Without added lift, a pool robot's tail would drag it off the wall. This float sits in the tail, between the filter basket and the rear shell.

Coordinates in mm: x from the centre plane, y rearward from the front axle, z from the floor.

- Free room: x ±95, y from 127, z 134.5 to 181.5.
- Rear shell: two bosses, 7.4 across, end at y 222.3, at x ±66, z 155. Ribs on them start at y 228. They take 3.5 screws with 20 mm washers, driven from the front.
- Above, the finger scoop's underside may bear load; it is level at z 210.5 over y 146 to 154. Up to that height, x ±10 is free from y 127 to 154.
- Pump intake: keep 98 across free about an axis through y 279, z 143, rising 30° rearward.
- A 3.5 mm lead rises on the centre plane from y 190 rearward.
- Net lift at least 3.5 N at 2 m depth; 20,000 a year.

Closed-cell foam keeps its lift under water even if it is scratched, and can be moulded round everything in the way. The block is up to 184 mm wide, 39 high and 84 long, not counting the horn and the screw seats. After the round cut for the pump's intake and a slot for the lead it keeps just under half a litre, some 4.8 N before its own weight.

Foam can't carry screws. So each screw clamps its washer on the shell's boss, and the washer holds a 6 mm floor of foam against the ribs with 0.3 mm of squeeze. The floor's hole is 8.2 mm, clear of the boss. A well 21 mm across lets washer and driver in from the front.

Held only at the rear, the block would tip up. A horn 16 mm wide rises from its front to z 211.1, to bear on the scoop. Its draft lowers the top to z 210.8 at y 146 and 210.7 at y 154, which gives 0.2 to 0.3 mm of squeeze. A horn that started at z 210.7 would end 0.1 to 0.2 mm short of the scoop and leave the block's front loose. In front of the scoop the horn stands up to 0.6 mm above the room given as free, so the scoop's designer is asked to keep 1 mm more clear there.

Wells and outside have 1° of draft, so the block leaves the mould lengthwise.

The model, in CadQuery:

```python
"""Tail float."""

import math
import cadquery as cq


def tan(angle):
    return math.tan(math.radians(angle))


def polar(r, angle, about=(0, 0)):
    return about[0] + r * math.cos(math.radians(angle)), about[1] + r * math.sin(math.radians(angle))


def both(half):
    """Points on the left, and their mirror images on the right."""
    return [*half, *((-x, *rest) for x, *rest in reversed(half) if x)]


WALL = 2.5
MEDIUM = (3.5, 13, 2.8, 3.9, 7.4)
PUMP_AT, PUMP_TILT = (279, 143), 30
KNOB_Y = 211
SCOOP_Y = 154
SCOOP_FLOOR = 213
TAIL_FLOAT, FLOAT_Y, FLOAT_SCREW, FLOAT_SEAT, FLOAT_WELL = [(92, 137), (91, 168), (84, 176)], (130, 214), (66, 155), 222, (21, 6)
FLOAT_HORN = 16  # the tail float's lift bears through this horn on the underside of the finger scoop


def outline(points, radius):
    """A flat face with these corners, rounded."""
    return cq.Sketch().polygon([*points, points[0]]).vertices().fillet(radius)


def post(d, at, length, draft):
    """A round post or hole, d across at its start; it runs along y and narrows by the draft."""
    high = abs(length)
    return cq.Solid.makeCone(d / 2, d / 2 - high * tan(draft), high, cq.Vector(*at), cq.Vector(0, length, 0))


(front, back), (well, floor) = FLOAT_Y, FLOAT_WELL
FRONT = cq.Plane((0, front, 0), (-1, 0, 0), (0, 1, 0))
PUMP = cq.Plane((0, *PUMP_AT), (1, 0, 0), (0, *polar(1, PUMP_TILT)))

block = cq.Workplane(FRONT).placeSketch(outline(both(TAIL_FLOAT), 5)).extrude(back - front, taper=1)

# the draft takes up to 0.4 of this under the scoop
horn_top = SCOOP_FLOOR - WALL + 0.6
horn = (
    cq.Workplane(FRONT)
    .placeSketch(outline(both([(FLOAT_HORN / 2, FLOAT_SCREW[1]), (FLOAT_HORN / 2, horn_top)]), 2))
    .extrude(SCOOP_Y - front, taper=1)
)
block = block.union(horn)

block = block.cut(cq.Workplane(PUMP).circle(98 / 2).extrude(-140))  # room for the pump's intake
block = block.cut(
    cq.Workplane("XY", origin=(0, 0, 100)).polyline(both([(5, KNOB_Y - 25), (6, back)])).close().extrude(120)
)  # for the knob's lead

for x, z in both([FLOAT_SCREW]):
    seat = (x, FLOAT_SEAT, z)
    block = (
        block.union(cq.Workplane(obj=post(well + 8, (x, back, z), FLOAT_SEAT + floor - back, 1)))
        .cut(cq.Workplane(obj=post(well, seat, front - FLOAT_SEAT, -1)))
        .cut(cq.Workplane(obj=post(MEDIUM[4] + 0.8, seat, floor, 1)))
    )

result = block
```
